One pin design is to serve two pivots in a toy bird: the crank gear's and the wing rockers'. Both stand out from the front face of a plastic frame, which is the datum.

- Crank: the hub ends 4.3 mm ahead of the face, in a recess 2.3 mm wide and 0.7 mm deep. A rod sweeps 0.1 mm in front of the recess's mouth, so the head must stay inside it. The frame offers 10 mm of depth.
- Rockers: two hubs, ending 8.3 mm ahead. The frame offers 6.5 mm of depth.
- Hubs need 0.1 mm of end play. Their bores are made 0.05 mm over the pin, and the frame's seats are moulded to suit it.
- Load at the crank: in flight 3 N at 5.6 and at 7.9 mm ahead of the face, and at a stall 8 N at one of these places. At the rockers: a crash bends the pin with 120 N mm.
- The pin must hold in the frame without glue, and must not score the bores.
- 400,000 a year.

Bending at the frame's face sets the diameter. Two pushes of 3 N give 3 × (5.6 + 7.9) = 40 N mm, which is 100 MPa in a 1.6 mm pin. A stall gives at most 8 × 7.9 = 63 N mm and 160 MPa. A crash gives 120 N mm and 300 MPa. Drawn mild steel bears the first two with ease and is near its yield at the third, so a hard crash may bend the pin.

At 400,000 a year the pin is headed cold from wire. The shank is 11 mm long under the head. That leaves 2.6 mm of it in the frame at the rockers and 6.6 mm at the crank, so one length suits both.

Behind it comes a tip of 1.2 x 2.2 mm, which is knurled to grip the frame. It is thinner than the shank, so it passes the hubs without touching them, and the shoulder stops the pin at the right depth. That sets the end play.

The head is 2.1 mm wide and 0.5 mm thick and stays within the crank's recess. Its top edge is rounded, and the tip is chamfered to find its seat.

CAD program (OpenSCAD, mm):

```openscad
// Axle pin.

$fn = 96;

PIN_HEAD_T = 0.5;
PIN_EDGE = 0.2;
PIN_TIP = 0.15;

// of crank and rockers: the rods push 3 N each in flight, 100 MPa, and 8 N on one at a stall
AXLE_PIN_D = 1.6;
AXLE_PIN_LENGTH = 11;
AXLE_PIN_HEAD = 2.1;
AXLE_PIN_TIP_D = 1.2;
AXLE_PIN_TIP_L = 2.2;

// A headed pin; the origin is under the head, the shank points to -z. The knurl at its tip is rolled on, and not drawn
module pin(d, length, head, tip_d, tip_l) {
    end = -(length + tip_l);
    rotate_extrude()
        polygon(concat(
            [
                [0, end],
                [tip_d / 2 - PIN_TIP, end],
                [tip_d / 2, end + PIN_TIP],
                [tip_d / 2, -length],
                [d / 2, -length],
                [d / 2, 0],
                [head / 2, 0]
            ],
            [for (i = [0 : 24]) let (a = i * 90 / 24)
                [head / 2 - PIN_EDGE + PIN_EDGE * cos(a), PIN_HEAD_T - PIN_EDGE + PIN_EDGE * sin(a)]],
            [[0, PIN_HEAD_T]]
        ));
}

pin(AXLE_PIN_D, AXLE_PIN_LENGTH, AXLE_PIN_HEAD, AXLE_PIN_TIP_D, AXLE_PIN_TIP_L);
```
